A prosthetic knee ends in a standard four-screw pyramid, and the thigh socket above it in an M36 x 1.5 female thread. This part connects the two and lets the dealer tilt the socket 7 degrees any way.

Heights are from the flat base of the pyramid's dome. The dome has a 25 mm radius centred 16.8 mm below that base. The pyramid's boss is 19 mm round and 17 mm high. It measures 17 mm across flats at its top, and the flats draw in by 14 degrees going down. Its M8 set screws bear on the flats 12 mm up and are tightened to 15 N m.

The female thread runs from 21.5 to 42.5 mm, where the socket closes it. Jaws grip its lowest 10 mm.

A 125 kg wearer bends the joint with up to 163 N m over the toe, and with up to 220 N m in a stumble, where the knee yields, in sweat and rain. We build 400 a year.

The set screws decide the material. At 15 N m each pushes with about 15 / (0.2 x 0.008) = 9.4 kN, for years, on some 5.7 mm of thread in the wall. Stainless 420, tempered to 34 HRC, carries that and resists sweat.

The part is turned: first the receiver, then the thread. The receiver is 40 mm outside with a 27 mm bore, which just lets the boss tilt 7 degrees. The bore ends 19 mm up and leaves 2 mm over the pyramid. The mouth is a 25 mm radius seat for the dome. The outside is coned by 14 degrees, so that the screws, which stand square to the flats, also enter it squarely. Their holes are made in a jig.

The thread ends 40 mm up, 2.5 mm short of the socket. The shoulder under it lies 0.5 mm below the jaws, so the adapter goes in by only another third of a turn; any other angle is set by backing it out. The thread is bored out to 27 mm to save weight, above a 3 mm web. Its undercut still carries the bending of a stumble at 220,000 / 2286 = 96 MPa.

CAD program (build123d, mm):

```python
"""Socket adapter."""

import math
from build123d import *

LEAD = 0.4  # lead-in chamfer
COARSE = {1.6: 0.35, 2: 0.4, 2.5: 0.45, 3: 0.5, 4: 0.7, 5: 0.8, 6: 1, 8: 1.25}
SOCKET_THREAD, SOCKET_PITCH, SOCKET_THREAD_L = 36, 1.5, 19  # M36 x 1.5 prosthetic socket thread
DOME_R, DOME_D, DOME_RIM, TILT = 25, 34, 1.5, 7
BOSS_TOP = 17
BOSS_FLATS = 17
BOSS_ANGLE = 14
RECEIVER_BORE, RECEIVER_DEPTH, RECEIVER_SEAT, RECEIVER_H, RECEIVER_D = 27, 19, 32, 21, 40
GRIP_Z, GRIP_SCREW = 12, (8, 14)  # where the four set screws bear


def sin(a):
    return math.sin(math.radians(a))


def cos(a):
    return math.cos(math.radians(a))


def tan(a):
    return math.tan(math.radians(a))


def outline(*corners, straight=False):
    """A polygon; a corner's third number is its radius, or with straight its chamfer."""
    turns = []
    for before, corner, after in zip(corners[-1:] + corners[:-1], corners, corners[1:] + corners[:1]):
        here, size = Vector(*corner[:2]), corner[2] if len(corner) > 2 else 0
        a, b = (Vector(*before[:2]) - here).normalized(), (Vector(*after[:2]) - here).normalized()
        half = a.get_angle(b) / 2
        back = size if straight or not size else size / tan(half)
        turns.append((here + a * back, here + (a + b).normalized() * (size / sin(half) - size) if size and not straight else None, here + b * back))
    with BuildSketch() as sketch:
        with BuildLine():
            for (start, middle, end), following in zip(turns, turns[1:] + turns[:1]):
                if middle is not None:
                    ThreePointArc(start, middle, end)
                elif start != end:
                    Line(start, end)
                if (end - following[0]).length > 1e-6:
                    Line(end, following[0])
        make_face()
    return sketch.sketch


def half_section(*corners):
    """The half section of a turned piece: (radius, z), or (radius, z, chamfer)."""
    return Plane.XZ * outline(*corners, straight=True)


def hole(at, along, d, depth, **more):
    """A drilled hole; more: tap, tap_depth, pitch, countersink."""
    return dict(at=tuple(at), along=tuple(along), d=d, depth=depth, **more)


def tapped(at, along, d, depth, pitch=None, drill=None):
    """A tapped hole, drilled three pitches deeper than its thread unless drill gives the depth."""
    step = pitch or COARSE[d]
    return hole(at, along, round(d - step, 2), drill or depth + 3 * step, tap=d, tap_depth=depth, pitch=step)


def drilled(holes):
    """What the drills, taps and countersinks take out."""
    cuts = []
    for h in holes:
        r, mouth = h["d"] / 2, h.get("tap", h["d"]) / 2
        sink = h.get("countersink", 0) / 2
        top = [(sink, 0), (mouth, sink - mouth)] if sink else [(mouth, 0)]
        thread = [(mouth, h["tap_depth"]), (r, h["tap_depth"])] if "tap" in h else []
        with BuildPart() as cut:
            revolve(half_section((0, 0), *top, *thread, (r, h["depth"]), (0, h["depth"] + r / tan(59))), Axis.Z)
        cuts.append(Plane(h["at"], z_dir=h["along"]) * cut.part)
    return cuts


def facing(at, along, across=None):
    """The place of a piece whose z points along."""
    return Location(Plane(at, x_dir=across, z_dir=along))


DOME_CENTRE = DOME_RIM - math.sqrt(DOME_R**2 - (DOME_D / 2) ** 2)
MOUTH_Z = DOME_CENTRE + math.sqrt(DOME_R**2 - (RECEIVER_SEAT / 2) ** 2)
GRIP = facing((BOSS_FLATS / 2 - (BOSS_TOP - GRIP_Z) * tan(BOSS_ANGLE), 0, GRIP_Z), (cos(BOSS_ANGLE), 0, -sin(BOSS_ANGLE)))
GRIPS = [Rot(0, 0, 90 * k) * GRIP for k in range(4)]


def relief(thread, pitch):
    """The radius of a thread's undercut."""
    return thread / 2 - 0.7 * pitch


def grip_holes(d):
    """The four set-screw holes of a receiver of diameter d."""
    start = d / 2 - GRIP.position.X + 1
    depth = start - (RECEIVER_BORE / 2 - GRIP.position.X) + 3.5
    return [tapped((g * Pos(0, 0, start)).position, -g.z_axis.direction, GRIP_SCREW[0], depth, drill=depth + 2) for g in GRIPS]


def receiver(d, *rest):
    """A pyramid receiver of diameter d: coned square to its set screws, with the dome's seat and a rim that leaves room to tilt; rest is the section above it."""
    cone, rim = GRIP_Z + 1, MOUTH_Z + (d - RECEIVER_SEAT) / 2 * tan(TILT)
    mouth = (RECEIVER_BORE / 2, MOUTH_Z), (RECEIVER_SEAT / 2 + 0.5, MOUTH_Z), (d / 2 - (cone - rim) * tan(BOSS_ANGLE), rim)
    with BuildPart() as part:
        revolve(half_section(*mouth, (d / 2, cone), *rest, (RECEIVER_BORE / 2, RECEIVER_DEPTH)), Axis.Z)
        with Locations((0, 0, DOME_CENTRE)):
            Sphere(DOME_R, mode=Mode.SUBTRACT)
    return part.part


r, neck, top = SOCKET_THREAD / 2, relief(SOCKET_THREAD, SOCKET_PITCH), RECEIVER_H + SOCKET_THREAD_L
cup = (RECEIVER_BORE / 2, top, LEAD), (RECEIVER_BORE / 2, RECEIVER_H + 1), (0, RECEIVER_H + 1), (0, RECEIVER_DEPTH)
with BuildPart() as adapter:
    add(receiver(RECEIVER_D, (RECEIVER_D / 2, RECEIVER_H, 0.3), (neck, RECEIVER_H), (neck, RECEIVER_H + 3), (r, RECEIVER_H + 3), (r, top, 1), *cup))
    add(drilled(grip_holes(RECEIVER_D)), mode=Mode.SUBTRACT)

result = adapter.part
```
